- A cross frame in the nose of a 42 kg unmanned aircraft. It ties two equipment rails, which carry the front wing and front rotors, to the shell. 20 a year.
- Datum: centreline y = 0, heights z from the ground. The frame's front face is at x = 500.
- Shell inside: about ±84 wide, z = 312 to 593.
- Rails from behind: 3 mm plates, inner faces at y = ±35, end tabs at z = 345–365. At full thrust each pushes up with 260 N.
- Two decks end here with tongues 48 wide and 3 thick: undersides at z = 374 (from the front) and z = 500 (from behind).
- Stringers, all 6 thick: keel 15 deep at the bottom, spine 12 deep at the top, and one 12 wide at each side at z = 445, rising aft by 6.5°.
- Leads cross at about z = 450 and z = 525.
- Dry bay, −20 °C to summer sun.

Everything that meets this frame arrives as a flat edge or tab, so a flat plate with notches can locate it all and the glue only has to hold. I cut it by laser from 6 mm birch plywood, which bonds well and gives the shell a broad edge.

Two windows let the leads through and leave 22 mm at the sides, before the notches. Their lower edges lie at z = 374 and z = 500, so the deck tongues simply rest on them; a 12 mm bar carries the upper one.

One opening, 76.2 wide, takes both rail tabs, and its ends set the rails' outer faces. Above it 8.9 mm of wood remains. At full thrust the shear at each end is 260 / (8.9 × 6) = 4.9 MPa, roughly half of what birch plywood bears. The stringer notches have 0.1 mm a side for glue, and the side ones are a little taller because those stringers cross at a slope.

The part in FreeCAD (millimetres):

```python
"""Canard frame, drawn flat: x here is the aircraft's y, y is the height from the ground, and z runs aft from the frame's front face."""

import math
import FreeCAD as App
import Part
from FreeCAD import Vector

UP = Vector(0, 0, 1)
SIDES = (-1, 1)
BOND = 0.1
HULL = [(0, 0, 364, 364), (17, 14, 344, 391), (66, 28, 329, 424), (136, 41, 318, 463), (205, 51, 312, 494), (309, 64, 308, 535), (448, 81, 309, 580),
        (587, 93, 313, 619), (774, 100, 325, 659), (900, 100, 336, 673), (1075, 98, 355, 683), (1286, 91, 391, 686), (1430, 83, 416, 686),
        (1570, 72, 445, 684), (1712, 58, 480, 680), (1800, 48, 511, 676), (1900, 35, 562, 668), (1967, 24, 601, 661), (2025, 11, 631, 654), (2040, 0, 643, 643)]
HULL_LENGTH, HULL_FULLNESS, HULL_DRAFT, HULL_WALL = HULL[-1][0], 2.7, 1.5, 2
PLY = 6
RING = 22
CANARD_FRAME = 500
PLATE = 3
KEEL_DEPTH = 15
SPINE_DEPTH = 12
LONGERON_DEPTH = 12
LONGERON_START, LONGERON_SLOPE = 445, 6.5
NOSE_DECK_Z = 374
RAIL_Z = 388
POWER_Z = 500
RAIL_Y = 35


def sin(degrees):
    return math.sin(math.radians(degrees))


def cos(degrees):
    return math.cos(math.radians(degrees))


def tan(degrees):
    return math.tan(math.radians(degrees))


def spread(a, b, n):
    return [a + (b - a) * k / (n - 1) for k in range(n)]


def hull_angle(x):
    """Stations counted by this angle crowd at both ends, which rounds them."""
    return math.acos(max(-1, min(1, 1 - 2 * x / HULL_LENGTH)))


HULL_KNOTS = [hull_angle(row[0]) for row in HULL]
HULL_RATES = [[(v - u) / (t - s) for u, v in zip(a[1:], b[1:])] for a, b, s, t in zip(HULL, HULL[1:], HULL_KNOTS, HULL_KNOTS[1:])]
HULL_SLOPES = [HULL_RATES[0], *([2 * p * q / (p + q) if p * q > 0 else 0 for p, q in zip(a, b)] for a, b in zip(HULL_RATES, HULL_RATES[1:])), HULL_RATES[-1]]


def hull_lines(x, wall=0):
    """Half width, belly and back at x, that far inside the skin."""
    if wall:
        near = [(hull_lines(x + wall * sin(a)), wall * cos(a)) for a in range(-88, 89, 8)]
        return min(r[0] - d for r, d in near), max(r[1] + d for r, d in near), min(r[2] - d for r, d in near)
    angle = hull_angle(x)
    k = min(sum(knot <= angle for knot in HULL_KNOTS), len(HULL) - 1) - 1
    h = HULL_KNOTS[k + 1] - HULL_KNOTS[k]
    t = (angle - HULL_KNOTS[k]) / h
    return [(1 + 2 * t) * (1 - t) ** 2 * u + t * (1 - t) ** 2 * h * p + t * t * (3 - 2 * t) * v + t * t * (t - 1) * h * q
            for u, v, p, q in zip(HULL[k][1:], HULL[k + 1][1:], HULL_SLOPES[k], HULL_SLOPES[k + 1])]


def hull_section(half, belly, back, count=13):
    """Points (y, z) of the right half of a section, from the back down to the belly."""
    points = []
    for a in spread(0, 180, count):
        r = (abs(cos(a)) ** HULL_FULLNESS + abs(sin(a)) ** HULL_FULLNESS) ** (-1 / HULL_FULLNESS)
        y = half * r * sin(a)
        points.append((y, (belly + back) / 2 + ((back - belly) / 2 - tan(HULL_DRAFT) * y) * r * cos(a)))
    return points


def hull_z(x, y, way, wall=0):
    """Height of the back (way 1) or the belly (-1) at y."""
    half, belly, back = hull_lines(x, wall)
    return (belly + back) / 2 + way * ((back - belly) / 2 - tan(HULL_DRAFT) * abs(y)) * max(1 - abs(y / half) ** HULL_FULLNESS, 0) ** (1 / HULL_FULLNESS)


def hull_y(x, z, wall=0):
    """Half width at height z."""
    half, belly, back = hull_lines(x, wall)
    y = 0
    for _ in range(4):
        y = half * max(1 - abs((z - (belly + back) / 2) / ((back - belly) / 2 - tan(HULL_DRAFT) * y)) ** HULL_FULLNESS, 0) ** (1 / HULL_FULLNESS)
    return y


INSIDE = HULL_WALL + 0.15


def frame_outline(x, thick, inset=0):
    """The largest flat plate that fits the fuselage between x and x + thick, seen from the tail."""
    a, b = hull_lines(x, INSIDE), hull_lines(x + thick, INSIDE)
    points = hull_section(min(a[0], b[0]) - inset, max(a[1], b[1]) + inset, min(a[2], b[2]) - inset, 25)
    edges = []
    for side in SIDES:
        curve = Part.BSplineCurve()
        curve.interpolate([Vector(side * y, z, 0) for y, z in points[::side]])
        edges.append(curve.toShape())
    return Part.Face(Part.Wire(edges)).extrude(UP * thick)


def frame_window(x, low, high, inset=RING):
    return frame_outline(x, PLY, inset).common(patch(-150, low, 150, high))


def keel_z(x):
    return hull_z(x, PLY / 2, -1, INSIDE)


def spine_z(x):
    return hull_z(x, PLY / 2, 1, INSIDE)


def longeron_z(x):
    return LONGERON_START + (x - CANARD_FRAME) * tan(LONGERON_SLOPE)


def longeron_y(x):
    return min(hull_y(x, longeron_z(x) + way * PLY / 2, INSIDE) for way in SIDES)


def frame(x, thick, *windows):
    """A frame's outline with its notches for keel, spine and longerons."""
    faces, slot = (x, x + thick), PLY + 2 * BOND
    keel = max(map(keel_z, faces)) + KEEL_DEPTH + BOND
    spine = min(map(spine_z, faces)) - SPINE_DEPTH - BOND
    notches = [patch(-slot / 2, keel - 40, slot / 2, keel), patch(-slot / 2, spine, slot / 2, spine + 40)]
    y, z = min(map(longeron_y, faces)) - LONGERON_DEPTH - BOND, longeron_z(x + thick / 2)
    height = slot + thick * tan(LONGERON_SLOPE)
    notches.append(patch(-y - 40, z - height / 2, -y, z + height / 2))
    notches.append(patch(y, z - height / 2, y + 40, z + height / 2))
    return frame_outline(x, thick).cut([*windows, *notches])


def patch(x0, y0, x1, y1):
    """A rectangle from one corner to the other, as thick as the ply."""
    return Part.makeBox(x1 - x0, y1 - y0, PLY, Vector(x0, y0, 0))


RAIL_OUT = RAIL_Y + PLATE + BOND
RAIL_ENDS = (345, 365), (372, RAIL_Z)

bands = (NOSE_DECK_Z, POWER_Z - 12), (POWER_Z, 565)
ends = patch(-RAIL_OUT, RAIL_ENDS[0][0], RAIL_OUT, RAIL_ENDS[0][1] + BOND)

result = frame(CANARD_FRAME, PLY, ends, *[frame_window(CANARD_FRAME, *band) for band in bands])
Part.show(result)
```
